The drone's HDPE tank stands on three load cells and is lifted out for washing. It needs something under its shoulder that finds each cell and stops the tank sliding, yet leaves the weighing alone.

Each cell has a flat rim that carries the tank, and in it a cup 15.5 mm across and 16 mm deep. At two of the cells a 5 mm pin is pushed across the cup, 6.5 mm below the rim, to hold the tank down. The tank's full weight must still rest on the rim.

Take 110 N sideways on one cell: half the weight of a full 22 kg tank, when the aircraft is set down askew. Pesticides and wash water get everywhere. We need 3,000 a year, joined to the tank without a hole through its wall.

Joining to HDPE without piercing it means welding, so the peg is HDPE too, turned from rod with a flat end for the hot plate.

It is 14 mm across, which leaves 0.75 mm all round in the cup, and stands 15 mm out of the tank, 1 mm short of the cup's floor. The tank therefore sits on the rim and never on the peg's tip. A 2 mm chamfer guides it in when someone lowers the tank by hand.

The cross hole is 6.5 mm for the 5 mm pin, centred 6.5 mm below the tank. That 0.75 mm of play keeps the pin free while the tank stands on the cells, so it takes no weight. All three pegs are drilled alike, though only two are pinned.

These are sizes after welding. The hot plate takes about 1 mm off the flat end, which on a peg turned only 15 mm long would leave the hole 5.5 mm below the tank and 0.25 mm too high for the pin to pass. The peg is therefore turned 16 mm long, with the hole 7.5 mm from the flat end, and pressed on until it stands 15 mm out. The weld's bead is then trimmed off round the foot, or it would foul the cup's mouth and hold the tank off the rim.

The weakest section is at the cross hole. With the side load at the very tip and in line with that hole, 110 x 8.5 / 89 gives about 11 MPa, under half of HDPE's yield of some 25 MPa.

CAD program (build123d, mm):

```python
"""Tank peg before welding, drawn upside down: the tank's face is z = 0, the flat end lies beyond it by what the weld melts, and the tip points up."""

from collections import namedtuple
from build123d import *

PEG_D = 14
PEG_H = 15
PEG_LEAD = 2
PEG_MELT = 1  # the hot plate takes this off the flat end; the bead is trimmed off afterwards
KEEPER_D, KEEPER_DROP, KEEPER_PLAY = 5, 6.5, 1.5  # a pin through each side cup and its peg holds the tank down, and leaves its weight on the cell
Bore = namedtuple("Bore", "at along d depth tap tap_depth pitch", defaults=(0, 0, 0))
Y = Vector(0, 1, 0)
PEG_HOLE = Bore((0, PEG_D / 2, KEEPER_DROP), -Y, KEEPER_D + KEEPER_PLAY, PEG_D + 1)


def outline(points):
    """A face through (x, y) or (x, y, corner radius)."""
    if sum(a[0] * b[1] - b[0] * a[1] for a, b in zip(points, points[1:] + points[:1])) < 0:
        points = points[::-1]
    face = Face(Wire.make_polygon([p[:2] for p in points]))
    for x, y, radius in (p for p in points if len(p) == 3):
        face = face.fillet_2d(radius, [face.vertices().sort_by_distance((x, y, 0))[0]])
    return face


def turned(profile, axis=Axis.Z):
    """A body of revolution about Z or X through (diameter, station)."""
    plane = Plane.XZ if axis == Axis.Z else Plane.YX
    return Solid.revolve(plane * outline([(p[0] / 2, *p[1:]) for p in profile]), 360, axis)


def drill(holes):
    """Cuts drilled holes with their points, and threads at the major diameter."""
    for h in holes:
        mouth = [(h.tap, 0), (h.tap, h.tap_depth), (h.d, h.tap_depth)] if h.tap else [(h.d, 0)]
        add(Plane(h.at, z_dir=h.along) * turned([(0, 0), *mouth, (h.d, h.depth), (0, h.depth + 0.3 * h.d)]), mode=Mode.SUBTRACT)


PEG_OUTSIDE = [(PEG_D - 2 * PEG_LEAD, PEG_H), (PEG_D, PEG_H - PEG_LEAD), (PEG_D, -PEG_MELT)]

with BuildPart() as peg:
    add(turned([(0, PEG_H), *PEG_OUTSIDE, (0, -PEG_MELT)]))
    drill([PEG_HOLE])

result = peg.part
```
